Background: this plate closes a grease-filled gear chamber in a robot's base from below and carries the motor that drives the gears. Datum: chamber axis, ledge face z = 0, chamber upward.
- Base: bore 128 above the ledge, with a lead-in; four M5 threads on a 140 circle at 45°; 154 free below the ledge
- Gears: module 1, 52 teeth on the axis and 34 on the motor; the motor's gear is 36 across and goes in with the motor, from below; the large gear starts at z = 8
- Motor at x = −43, flange face z = −8, glued to the plate: pilot 50 × 3, four M5 on 70 at 45°, 4.4 N m peak
- Cable tube on the axis, pushed in from above: neck 30.06, shoulder at z = 4, barb 31 across from z = −5.5 to −7.8
- Cable bracket below: M4 at (31, ±25)
- 400 a year

Centre distance and sealing decide this piece. The gears ask for (52 + 34) / 2 = 43 mm between axes, so one plate holds both the pilot in the base and the motor's seat.

It is turned from 6061-T6 and then milled for the motor. The flange is 152 across and 8 thick. Above it a 127.98 pilot enters the 128 bore by 4 mm. A groove with a 125.6 root leaves 1.2 mm for a 1.5 mm O-ring, a squeeze of a fifth.

The seat for the motor's 3 mm pilot is 3.5 deep, and a 38 hole lets its 36 mm gear pass, so motor and gear go in as one. The four M5 are threaded 7.5 deep, as M5 x 14 screws reach 7 mm in past the motor's 7 mm flange. Two lie in the full 12 mm and are blind: right through, they would open into the chamber, and grease could creep down past their screws. The drill's point stops 0.8 mm short of it. The holes of the other two run out through the 8 mm flange, outside the O-ring.

The central bore is 30, opening to 31.6 for the last 2.5 mm. The tube's barb snaps out behind that step. The bracket's two M4 are blind, so grease cannot creep down them.

The part in build123d (millimetres):

```python
"""J1 motor plate."""

import math
from functools import cache
from typing import NamedTuple
from build123d import *

class Holes(NamedTuple):
    """Like holes. Each place lies where the head bears or the thread starts, with its z out of the metal."""
    at: list
    d: float
    depth: float
    kind: str = "drill"  # drill, ream or tap
    blind: bool = False
    head: tuple = ()  # diameter and height of a counterbore above the place
    sink: float = 0  # diameter of a countersink


class Seat(NamedTuple):
    """A stepped bore that goes down from a face: (diameter, depth) from the mouth inward."""
    at: Location
    steps: tuple
    lead: float = 0.5


class Round(NamedTuple):
    """A turned shape that begins at z = start: (diameter, z where it ends) outside and inside."""
    start: float
    outside: tuple
    inside: tuple = ()
    lead: float = 0.4
    groove: tuple = ()  # root diameter, from z, to z


class Keyseat(NamedTuple):
    """A keyseat on +x that runs out at the shaft's end; the key starts at its root."""
    d: float
    root: float
    end: float


class Servo(NamedTuple):
    """A housed servo motor: flange face at z = 0, shaft toward +z."""
    frame: float
    corner_d: float
    flange: float
    ends: tuple  # depths at which stator, brake and encoder end
    encoder_d: float
    pilot: tuple  # diameter, height
    ring: tuple  # bolt circle, count, screw
    shaft_d: float
    shaft: float
    key_z: float
    plug: str
    sockets: Location  # between the mouths of its power and encoder sockets

    @property
    def keyseat(self):
        return Keyseat(self.shaft_d, self.key_z, self.shaft)


def facing(way, x=0.0, y=0.0, z=0.0):
    """A place whose z points along an axis of the link."""
    z_dir = tuple((1 if way[0] == "+" else -1) * (axis == way[1]) for axis in "xyz")
    return Plane((x, y, z), x_dir=(0, 0, 1) if way[1] == "x" else (1, 0, 0), z_dir=z_dir).location


def down(z):
    return Pos(0, 0, z) * Rot(180, 0, 0)


def circle(at, d, count, first=0.0):
    """Places evenly spaced on a bolt circle."""
    return [at * Rot(0, 0, first + k * 360 / count) * Pos(d / 2, 0, 0) for k in range(count)]


def spots(at, points):
    return [at * Pos(u, v, 0) for u, v in points]


PITCH = {3: 0.5, 4: 0.7, 5: 0.8, 6: 1, 8: 1.25, 10: 1.5}  # ISO 261 coarse
TAP_DRILL = {3: 2.5, 4: 3.3, 5: 4.2, 6: 5, 8: 6.8, 10: 8.5}
CLEAR = {3: 3.4, 4: 4.5, 5: 5.5, 6: 6.6, 8: 9}  # ISO 273 medium
DRILL_POINT = 118
SLIP = 0.04
SERVO_400 = Servo(60, 78, 7, (62, 92, 112), 38, (50, 3), (70, 4, 5), 14, 25, 9, "Mini-Fit 2x3", facing("-z", 25.5, 0, -104) * Rot(0, 0, 90))
CHAMBER_D = 128
LEDGE_RING = (140, 4, 45)
MODULE = 1
PINION_TEETH = 34
GEAR_TEETH = 52
J1_MOTOR_X = -MODULE * (PINION_TEETH + GEAR_TEETH) / 2
J1_PLATE = Round(-8, ((152, 0), (CHAMBER_D - SLIP / 2, 4)), ((31.6, -5.5), (30, 4)), groove=(CHAMBER_D - 2.4, 1, 3))
AT_J1_MOTOR = Pos(J1_MOTOR_X, 0, J1_PLATE.start) * Rot(0, 0, 90)
J1_MOTOR_SEAT = Seat(AT_J1_MOTOR * down(0), ((SERVO_400.pilot[0], 3.5), (38, 12)))
J1_MOTOR_TAPS = Holes(circle(AT_J1_MOTOR * down(0), *SERVO_400.ring[:2], 45), 5, 7.5, "tap", True)  # two end below the grease chamber, two run out through the flange
J1_PLATE_HOLES = Holes(circle(down(J1_PLATE.start), *LEDGE_RING), CLEAR[5], -J1_PLATE.start)
BRACKET_X = 14
BRACKET_POINTS = [(17, -25), (17, 25)]
BRACKET_TAPS = Holes(spots(Pos(BRACKET_X, 0, 0) * down(J1_PLATE.start), BRACKET_POINTS), 4, 7, "tap", True)


def polygon(points, radius=0.0):
    with BuildSketch() as sketch:
        with BuildLine():
            Polyline(*points, close=True)
        make_face()
        if radius:
            fillet(sketch.vertices(), radius)
    return sketch.sketch


def spun(points):
    """The solid that a half section of (radius, z) sweeps about z."""
    with BuildPart() as part:
        revolve(Plane.XZ * polygon(points), Axis.Z)
    return part.part


def contour(shape, inside=False):
    """The (radius, z) points along one side of a turned shape, with a lead-in on every outer corner."""
    steps, way = (shape.inside, -1) if inside else (shape.outside, 1)
    points, z = [], shape.start
    for k, (d, end) in enumerate(steps):
        drops = [way * (d - steps[n][0]) / 2 if 0 <= n < len(steps) else math.inf for n in (k - 1, k + 1)]
        first, last = (max(0, min(shape.lead, drop * 0.6)) if d else 0 for drop in drops)
        points += [(d / 2 - way * first, z), (d / 2, z + first)] if first else [(d / 2, z)]
        points += [(d / 2, end - last), (d / 2 - way * last, end)] if last else [(d / 2, end)]
        z = end
    return points


def turn(shape):
    """Revolves a turned shape into the part being built."""
    inner = contour(shape, True) if shape.inside else [(0, shape.start), (0, shape.outside[-1][1])]
    revolve(Plane.XZ * polygon(contour(shape) + inner[::-1]), Axis.Z)
    if shape.groove:
        root, z0, z1 = shape.groove
        revolve(Plane.XZ * polygon([(root / 2, z0), (root / 2 + 2, z0), (root / 2 + 2, z1), (root / 2, z1)]), Axis.Z, mode=Mode.SUBTRACT)


def drilled_depth(holes):
    """How deep the drill's full diameter goes: a tap and a reamer need room under their tips."""
    return holes.depth + holes.blind * {"drill": 0, "ream": 1, "tap": 3 * PITCH.get(holes.d, 0)}[holes.kind]


def drill_size(holes):
    return {"drill": holes.d, "ream": holes.d - 0.2, "tap": TAP_DRILL.get(holes.d)}[holes.kind]


def drill(*patterns):
    """Cuts patterns of holes in the part being built."""
    tools = []
    for holes in patterns:
        r, core, deep = holes.d / 2, drill_size(holes) / 2, drilled_depth(holes)
        if holes.head:
            points = [(0, holes.head[1]), (holes.head[0] / 2, holes.head[1]), (holes.head[0] / 2, 0), (r, 0)]
        else:
            points = [(0, 0), (holes.sink / 2, 0), (r, r - holes.sink / 2)] if holes.sink else [(0, 0), (r, 0)]
        points.append((r, -holes.depth))
        if deep > holes.depth:
            points += [(core, -holes.depth), (core, -deep)]
        tool = spun(points + [(0, -deep - holes.blind * core / math.tan(math.radians(DRILL_POINT / 2)))])
        tools += [at * tool for at in holes.at]
    add(tools, mode=Mode.SUBTRACT)


def bore(*seats):
    """Cuts stepped seats, each step with its lead-in, in the part being built."""
    for seat in seats:
        points, z = [(0, 0)], 0
        for d, depth in seat.steps:
            points += [(d / 2 + seat.lead, z), (d / 2, z - seat.lead)] if seat.lead else [(d / 2, z)]
            points.append((d / 2, -depth))
            z = -depth
        add(seat.at * spun(points + [(0, z)]), mode=Mode.SUBTRACT)


@cache
def make_j1_motor_plate():
    with BuildPart() as part:
        turn(J1_PLATE)
        bore(J1_MOTOR_SEAT)
        drill(J1_MOTOR_TAPS, J1_PLATE_HOLES, BRACKET_TAPS)
    return part.part


result = make_j1_motor_plate()
```
